- Drives about 11 l/s of cooling air through the body of a router spindle, at up to 24,000 rpm in either direction.
- Datum: the shaft shoulder that carries the fan's hub; plus is toward the air inlet.
- Hub: knurled steel, Ø14 × 14, made separately; spanner flats from 10.5 onward must stay free.
- Inlet: a fixed ring, Ø42 inside, ends at 11.5.
- Fixed posts stand 30 from the axis; a fixed bearing seat ends 2 behind the datum.
- Air leaves outward, then turns back past the fan into ducts at the body's corners.
- Room air up to 40 °C, with wood dust.
- The motor's balance is trimmed on this piece.
- 5,000 a year.

Since the shaft may turn either way, the seven blades are straight and radial and work equally in both directions.

The fan is moulded in glass-filled nylon round the steel hub, whose knurl carries the torque. Blades 1.6 mm thick stand on a 2 mm back plate with 1° of draft, and fillets join them to plate and boss.

Ø54 leaves 3 mm to the posts. The rim runs at 68 m/s, where ρv² is about 6 MPa, low for this material. The fan is 10 mm long, so it ends 1.5 mm from the inlet ring and leaves the hub's flats free.

The blades' inner corners are cut back on a slope beside the Ø18 boss, which opens the eye to the incoming air. The back plate can be drilled to trim the balance.

The model, in CadQuery:

```python
"""Fan. Radial blades on a back plate, which is drilled as needed to trim the balance."""

import math

import cadquery as cq

FAN_D, FAN_L, FAN_BOSS_D, FAN_WALL, BLADES, BLADE_T = 54, 10, 18, 2, 7, 1.6
HUB_D = 14
ROOT_R = 1  # fillet between blade and boss


def section(points):
    """The half section of a round piece, from (radius, height) points."""
    return cq.Workplane("XZ").polyline(points).close()


def turned(x, y, angle):
    """The point (x, y), turned about the fan's axis by an angle in degrees."""
    a = math.radians(angle)
    return (x * math.cos(a) - y * math.sin(a), x * math.sin(a) + y * math.cos(a))


# one blade along +x: its half thickness, the centre of its round tip, and its root fillets
half_t = BLADE_T / 2
tip_x = FAN_D / 4 + (FAN_D / 2 - 1.6) / 2 - half_t
boss_r = FAN_BOSS_D / 2
root_y = half_t + ROOT_R
root_x = math.sqrt((boss_r + ROOT_R) ** 2 - root_y**2)
boss_x = root_x * boss_r / (boss_r + ROOT_R)
boss_y = root_y * boss_r / (boss_r + ROOT_R)

star = cq.Workplane("XY", origin=(0, 0, FAN_WALL)).moveTo(root_x, -half_t)
for i in range(BLADES):
    angle = i * 360 / BLADES
    following = (i + 1) * 360 / BLADES
    star = (
        star.lineTo(*turned(tip_x, -half_t, angle))
        .tangentArcPoint(turned(tip_x, half_t, angle), relative=False)
        .lineTo(*turned(root_x, half_t, angle))
        .tangentArcPoint(turned(boss_x, boss_y, angle), relative=False)
        .tangentArcPoint(turned(boss_x, -boss_y, following), relative=False)
        .tangentArcPoint(turned(root_x, -half_t, following), relative=False)
    )
star = star.close().extrude(FAN_L - FAN_WALL, taper=1)

# the foot of the boss and blades, inside the rim of the plate
foot_r = FAN_D / 2 - 0.5
foot = cq.selectors.BoxSelector(
    (-foot_r, -foot_r, FAN_WALL - 0.1), (foot_r, foot_r, FAN_WALL + 0.1), boundingbox=True
)

fan = cq.Workplane("XY").circle(FAN_D / 2).extrude(FAN_WALL).union(star).edges(foot).fillet(0.5)

eye = FAN_BOSS_D / 2 + 1.2
fan = fan.cut(
    section([(eye - 0.2, FAN_L), (eye, FAN_L / 2), (eye + FAN_L, FAN_L)]).revolve(360, (0, 0, 0), (0, 1, 0))
)

result = fan.faces("<Z").workplane(origin=(0, 0, 0)).hole(HUB_D)
```
